The coloured upper skin of a robotic mower, with both wheel arches and the tail, is needed 30,000 times a year. Its colour changes by badge.

Origin on the ground under the rear axle, x to the tail. It continues the surface of the black body shell, which runs on 3.2 mm below that surface to support it. Screws of 3.5 x 9.5 mm come up through the shell's 2.4 mm floors, whose upper faces are at (-341, ±60, 138), (-230, ±124.5, 166), (-110, ±135, 189) and (66, ±120, 200). A rear trim is screwed on at (121, ±100, 162). The wheels have 102 mm radius, centred at z 102, from y 130 to 163 on each side. The skin moves 5 mm forward and back over them.

People will lift the machine by it: allow 180 N. It stands in sun and rain for years. No screw or moulding mark may show.

Sun, rain and changing colours lead to ASA, coloured through, so a scratch doesn't show and a new badge only needs other granulate.

The wall is 3 mm, which leaves 0.2 mm over the body shell. Ten bosses reach down to the screws, so no head shows from above. Each is only 6.6 mm across at its foot. Its 2.8 mm pilot hole runs up until 3 mm of plastic is left over it, which makes it 11 to 18 mm deep. For the screw 8.5 mm would do, but such a hole would stop 2 to 10 mm short of the wall: a solid post about 7 mm thick would stand behind the visible face, and a sink mark would show over it. The tube that is left instead is about 2.3 mm thick at its root, and a groove 1 mm deep rings it there, so that little more plastic than the wall's own gathers behind the face. The groove is at most 1 mm wide, because at (-230, ±124.5) the skin's edge passes 5 mm from the screw's axis; 0.6 mm is left outside it. The shell's screws enter by 7.1 mm, 4.3 mm of it behind their point. If two of them took the whole 180 N, each thread would carry 90 N on about 47 mm², or 1.9 MPa. The groove leaves 2 mm of wall round the boss. Taken as a flat plate held 25 mm from the screw, it would bend to 1.4 × 90 / 2², or 32 MPa, under the same pull, and ASA yields at about 45 MPa. That holds for the screws at (-110, ±135) and (66, ±120), which stand at least 20 mm from the skin's edge. The four in front stand only 5 and 9 mm from it, so up to half of such a plate is missing there, and the stress could double to about 64 MPa: two of these alone might not carry the 180 N. But hands find a hold only at the arches and the tail, and the other four are nearer to those.

Over each tyre the inner face is about 9 mm clear at rest, and the side is cut open as an arch. The tail is notched for the trim.

Everything draws in one direction, so the mould needs no slides. The gate is in the middle of the front edge, where the seam hides it. But the skin is a ring round the black top panel: the plastic parts at the front and meets again in the middle of the tail, where a plain mould would leave a weld line in sight. So the mould's visible face is heated to about 120 °C for each filling and cooled after it, which lets the two flows melt together without a line. That takes longer, but even at two minutes a piece 30,000 need only 1,000 hours a year, so one mould is enough.

CAD program (CadQuery, mm):

```python
"""Top cover."""

import math
import cadquery as cq

AXLE_Z = 102
COVER_WALL = 3
SKIRT_Z, TAIL_Z, DECK_Z = 49, 88, 221
APRON = [
    ((-369, 0), (-366, 0, 101), (-352, 0, 117)),
    ((-365, 46), (-362, 45, 101), (-349, 43, 117)),
    ((-350, 101), (-347.5, 99.5, 101), (-334, 94, 117)),
    ((-328, 133), (-326, 131, 101), (-315, 121, 117)),
    ((-288, 158), (-287, 155, 101), (-282, 140, 117)),
    ((-227, 168), (-227, 165.5, 101), (-226, 150, 117)),
    ((-180, 172), (-180, 169.5, 101), (-180, 153, 117)),
    ((-152, 173.5), (-152, 171, 101), (-156, 153, 117)),
    ((-130, 174.5), (-130, 172, 105), (-140, 152, 121)),
    ((-113, 175), (-113, 172.5, 122), (-128, 149, 135)),
    ((-101, 175), (-101, 172.3, 151), (-115, 144, 161)),
    ((-82, 175), (-82, 172, 184), (-91, 132, 192)),
    ((-48, 175), (-48, 171.3, 207), (-51, 116, 211)),
    ((0, 175), (0, 171, 216), (0, 110, 219)),
    ((48, 175.5), (47, 171, 205), (44, 110, 213)),
    ((84, 178), (79, 170, 186), (69, 109, 207)),
    ((110, 178), (101, 166, 172), (85, 104, 200)),
    ((128, 159), (120, 149, 169), (95, 94, 194)),
    ((137, 117), (132, 113, 169), (99, 76, 191)),
    ((139.5, 60), (135.5, 59, 169), (100, 42, 190)),
    ((140, 0), (136, 0, 169), (100, 0, 190)),
]
HULL = [
    ((-363, 0), (-360.5, 0, 137), (-343, 0)),
    ((-360, 45), (-358, 44, 137), (-341, 35)),
    ((-351.5, 84), (-350, 82, 137), (-337, 55)),
    ((-329, 123), (-325, 118, 141), (-316, 65)),
    ((-289, 149), (-287, 138, 151), (-284, 76)),
    ((-227, 160), (-227, 150, 166), (-227, 97)),
    ((-170, 166.5), (-170, 157.5, 174.5), (-170, 111)),
    ((-110, 168.5), (-110, 163, 180), (-108, 121)),
    ((-60, 165), (-60, 160, 183), (-55, 124)),
    ((-10, 150), (-10, 143, 186), (-5, 125)),
    ((40, 148), (40, 138, 184), (38, 125)),
    ((82, 147), (79, 137, 180), (72, 124)),
    ((113, 134), (104, 126, 178), (90, 116)),
    ((126, 106), (114, 102, 178), (97, 96)),
    ((127, 55), (114.5, 52, 178), (97, 50)),
    ((127, 0), (114.5, 0, 178), (97, 0)),
]
APRON_FOOT_Z, HULL_FOOT_Z = 40, 90
DECK = [(-375, 146), (-342, 160), (-312, 173), (-268, 189), (-227, 200), (-187, 208.5), (-143, 215), (-98, 218.7), (-45, 220.6), (20, DECK_Z), (80, DECK_Z), (145, DECK_Z)]  # (x, z)
PANEL = [(93, 85.5, 14), (-6, 85.5, 50), (-36, 101, 50), (-150, 96, 330), (-268, 39, 160), (-315, 23, 9)]  # black top panel
COVER_EDGE = [(160, 200, 0), (-83, 200, 0), (-83, 158, 0), (-175, 155, 455), (-346, 79, 0), (-355.5, 36, 200)]  # orange top cover
COVER_SLANT = [(-84, 185), (-84, 60), (-40, 60), (-40, 141)]  # its joint down the lip of the arch (x, z)
ARCH_R = 103.5
ARCH = [(105.5, 80, 0), (97.5, AXLE_Z + ARCH_R, 100), (-95, AXLE_Z + ARCH_R, 98), (-103, SKIRT_Z + 0.5, 19), (-140, SKIRT_Z, 0), (-140, 20, 0), (105.5, 20, 0)]  # (x, z)
GUSSETS = (-230, -128)
TAIL_NOTCH = [(165, 80, 0), (135, 122, 8), (93, 124, 3), (78, 143, 8)]  # (y, z)
COVER_SCREWS = [(-341, 60, 138), (GUSSETS[0], 124.5, 166), (-110, 135, 189), (66, 120, 200)]  # foot of each boss of the top cover
ROOT_GROOVE = (9, 1)  # round each boss where it meets the wall: outside diameter, measured at the boss's foot, and depth
TRIM_SCREW = (121, 100, 162)
S35 = (3.5, 2.8, 4, 7)


def slope(degrees):
    return math.tan(math.radians(degrees))


def both(half):
    """A whole outline, or a whole list of places, from its +y half."""
    return [*half, *((p[0], -p[1], *p[2:]) for p in reversed(half) if p[1])]


def across(half):
    """A whole outline in (y, z) from its +y half, which rises."""
    return [*half, *((-p[0], *p[1:]) for p in reversed(half))]


def outline(corners, z=0, grow=0):
    """The wire through these corners at height z, moved outward by grow."""
    points, turns = [cq.Vector(c[0], c[1], z) for c in corners], []
    sense = math.copysign(1, sum(a.cross(b).z for a, b in zip(points, points[1:] + points[:1])))
    for k, corner in enumerate(corners):
        come = (points[k] - points[k - 1]).normalized()
        go = (points[(k + 1) % len(points)] - points[k]).normalized()
        bend = math.atan2(come.cross(go).z, come.dot(go))
        tip = points[k] + (come + go).cross(cq.Vector(0, 0, sense)) * (grow / (1 + come.dot(go)))
        radius = max(corner[2] + grow * math.copysign(1, bend * sense), 0.3) if corner[2:] and corner[2] else 0
        reach = radius * math.tan(abs(bend) / 2)
        middle = tip + (go - come).normalized() * (radius * (1 / math.cos(bend / 2) - 1))
        turns.append((tip - come * reach, middle, tip + go * reach))
    edges = []
    for (start, middle, end), following in zip(turns, turns[1:] + turns[:1]):
        if (end - start).Length > 1e-6:
            edges.append(cq.Edge.makeThreePointArc(start, middle, end))
        if (following[0] - end).Length > 1e-6:
            edges.append(cq.Edge.makeLine(end, following[0]))
    return cq.Wire.assembleEdges(edges)


def prism(corners, z0, z1, on="XY"):
    """The outline from z0 to z1."""
    solid = cq.Solid.extrudeLinear(outline(corners, z0), [], cq.Vector(0, 0, z1 - z0))
    return cq.Workplane(obj=solid.moved(cq.Location(cq.Plane.named(on))))


def drafted(corners, z0, z1, grow, draft):
    """The outline from z0 to z1, which narrows on its way."""
    ends = [outline(corners, z0, grow), outline(corners, z1, grow - abs(z1 - z0) * slope(draft))]
    return cq.Workplane(obj=cq.Solid.makeLoft(ends, True))


def sideways(corners, half=220):
    """An outline in (x, z), right through the machine."""
    return prism(corners, -half, half, on="XZ")


def peg(x, y, z0, z1, d, draft=0.8):
    """A round boss or hole, d across at z0, that narrows toward z1."""
    height = z1 - z0
    return cq.Solid.makeCone(d / 2, d / 2 - height * slope(draft), height, cq.Vector(x, y, z0), cq.Vector(0, 0, 1))


def height_of(profile, x):
    (x0, z0), (x1, z1) = next(pair for pair in zip(profile, profile[1:]) if pair[1][0] >= x)
    return z0 + (z1 - z0) * (x - x0) / (x1 - x0)


def below(profile, depth):
    """All that lies depth under a side profile."""
    top = []
    for k, (x, z) in enumerate(profile):
        (x0, z0), (x1, z1) = profile[max(k - 1, 0)], profile[min(k + 1, len(profile) - 1)]
        length = math.hypot(x1 - x0, z1 - z0)
        top.append((x + depth * (z1 - z0) / length, z - depth * (x1 - x0) / length))
    return (
        cq.Workplane("XZ", origin=(0, 220, 0))
        .spline(top)
        .lineTo(top[-1][0], 0)
        .lineTo(top[0][0], 0)
        .close()
        .extrude(440)
    )


def sunk(rows, depths):
    """Rows of points up a surface, with each facet between them moved inward by its depth."""
    out = []
    for k, row in enumerate(rows):
        before, after, moved = rows[max(k - 1, 0)], rows[min(k + 1, len(rows) - 1)], []
        for i, point in enumerate(row):
            if point.y:
                along = (after[i] - point).normalized() + (point - before[i]).normalized()
            else:
                along = cq.Vector(0, 1 if k == 0 else -1, 0)
            facets = [((row[j + 1] - row[j]).cross(along).normalized(), depths[j]) for j in (i - 1, i) if 0 <= j < len(row) - 1]
            (n, a), (m, b) = facets[0], facets[-1]
            c = n.dot(m)
            shift = n * a if c > 0.9999 else (n * (a - c * b) + m * (b - c * a)) * (1 / (1 - c * c))
            moved.append(point - shift)
        out.append(moved)
    return out


def ringed(rows, pace):
    """A solid lofted through rings, each a fair curve through one point of every row and of its mirror image."""
    steps = [0.0]
    for a, b in zip(pace, pace[1:]):
        steps.append(steps[-1] + (b - a).Length)
    halves = []
    for points in zip(*rows):
        speeds = [cq.Vector(0, points[1].y / steps[1], 0), cq.Vector(0, -points[-2].y / (steps[-1] - steps[-2]), 0)]
        halves.append(cq.Edge.makeSpline(list(points), tangents=speeds, parameters=steps, scale=False))
    sides = [halves, [half.mirror("XZ") for half in halves]]
    faces = [cq.Face.makeRuledSurface(a, b) for side in sides for a, b in zip(side, side[1:])]
    ends = [cq.Face.makeFromWires(cq.Wire.assembleEdges([side[k] for side in sides])) for k in (0, -1)]
    return cq.Workplane(obj=cq.Solid.makeSolid(cq.Shell.makeShell(faces + ends)))


def at_level(a, b, z):
    """Where the line from a to b passes the height z."""
    return a + (b - a) * ((z - a.z) / (b.z - a.z))


def apron(depth=0):
    """Skirt, wheel arches and tail, depth under their outer face."""
    rows = sunk([[cq.Vector(*foot, APRON_FOOT_Z), cq.Vector(*crease), cq.Vector(*inner)] for foot, crease, inner in APRON], (depth, depth))
    rows = [
        [at_level(foot, crease, APRON_FOOT_Z - depth), crease, inner, cq.Vector(-60 + (inner.x + 60) / 2, inner.y / 2, 140 - depth)]
        for foot, crease, inner in rows
    ]
    return ringed(rows, [cq.Vector(*row[1]) for row in APRON])


def hull(flank=0, top=0):
    """Flanks, shoulders and deck."""
    sunken = sunk([[cq.Vector(*foot, HULL_FOOT_Z), cq.Vector(*crease), cq.Vector(*edge, height_of(DECK, edge[0]))] for foot, crease, edge in HULL], (flank, top))
    rows = []
    for foot, crease, edge in sunken:
        over = edge + (edge - crease).normalized() * 9
        rows.append([at_level(foot, crease, HULL_FOOT_Z), crease, over, cq.Vector(over.x, over.y, 260)])
    return ringed(rows, [cq.Vector(*row[1]) for row in HULL]).intersect(below(DECK, top))


def cover_field():
    """The room over the part of the skin that the top cover takes."""
    return drafted(both(COVER_EDGE), 260, 60, 1.7, 1).cut(sideways(COVER_SLANT)).cut(panel_field())


def panel_field():
    return drafted(both(PANEL), 140, 260, 1.2, 1)


def up_to_wall(d, wall):
    """Pegs from the foot of each boss up to where this much wall is left over them."""
    forms = [(hull(wall, wall), COVER_SCREWS), (apron(wall), [TRIM_SCREW])]
    return [cq.Workplane(obj=peg(x, y, z, z + 25, d)).intersect(form) for form, spots in forms for x, y, z in both(spots)]


bosses = both([*COVER_SCREWS, TRIM_SCREW])
room = apron(COVER_WALL).union(hull(COVER_WALL, COVER_WALL))
for groove in up_to_wall(ROOT_GROOVE[0], COVER_WALL - ROOT_GROOVE[1]):  # the grooves, once the bosses stand in them
    room = room.union(groove)
for x, y, z in bosses:
    room = room.cut(cq.Workplane(obj=peg(x, y, z, z + 25, S35[3] - 0.4, -0.6)))

cover = (
    apron()
    .union(hull())
    .intersect(cover_field())
    .cut(sideways(ARCH))
    .cut(cq.Workplane("XY").box(100, 400, TAIL_Z, centered=(True, True, False)).translate((130, 0, 0)))
    .cut(prism(across(TAIL_NOTCH), 100, 160, on="YZ"))
    .cut(room)
)
for pilot in up_to_wall(S35[1], COVER_WALL):  # pilot holes, right up to the wall, so that it doesn't sink
    cover = cover.cut(pilot)

result = cover
```
